- A robot's base is open underneath for assembly. This part closes it against water and dirt.
- Datum: the mounting face, which stands on a steel table. A round recess, 173 mm across and 6 mm deep, surrounds a 152 mm opening.
- Four M4 threads in the recess floor, evenly spaced on a 162 mm circle.
- Nothing may reach the table, screw heads included (2.2 mm high). Inside, a motor ends 7 mm above the recess floor.
- Load: 1 m of water, 10 kPa, from below.
- Sealed with liquid gasket; opened only for service.
- Yearly need: 4,000.

A plain disc does this. At 172 mm it drops into the recess with 0.5 mm all round and overlaps the opening by 10 mm, a good width for liquid gasket.

Thickness is a balance between water and headroom. Over the 152 mm opening, 10 kPa bends a 2 mm aluminium disc by about 0.4 mm if its edge is free to tilt, far from the motor. With 2.2 mm screw heads the stack is 4.2 mm, which leaves 1.8 mm to the table.

The four holes are 4.5 mm, enough play for M4 threads in a casting. I laser cut it from 5052-H32 sheet, which doesn't rust in trapped coolant, and paint it. A pressed rim would add stiffness that isn't needed, and would need a tool.

The part in CadQuery (millimetres):

```python
"""Bottom plate. Its face at z = 0 lies on the recess floor, 6 mm above the mounting face, and z points down to the table."""

import cadquery as cq

CLEAR = {3: 3.4, 4: 4.5, 5: 5.5, 6: 6.6, 10: 11}

FLOOR_PLATE_D = 172
FLOOR_SCREWS_D = 162
THICK = 2

result = (
    cq.Workplane("XY")
    .circle(FLOOR_PLATE_D / 2)
    .extrude(THICK)
    # Evenly spaced holes, astride the first axis.
    .faces(">Z")
    .workplane()
    .polarArray(FLOOR_SCREWS_D / 2, 45, 360, 4)
    .hole(CLEAR[4])
)
```
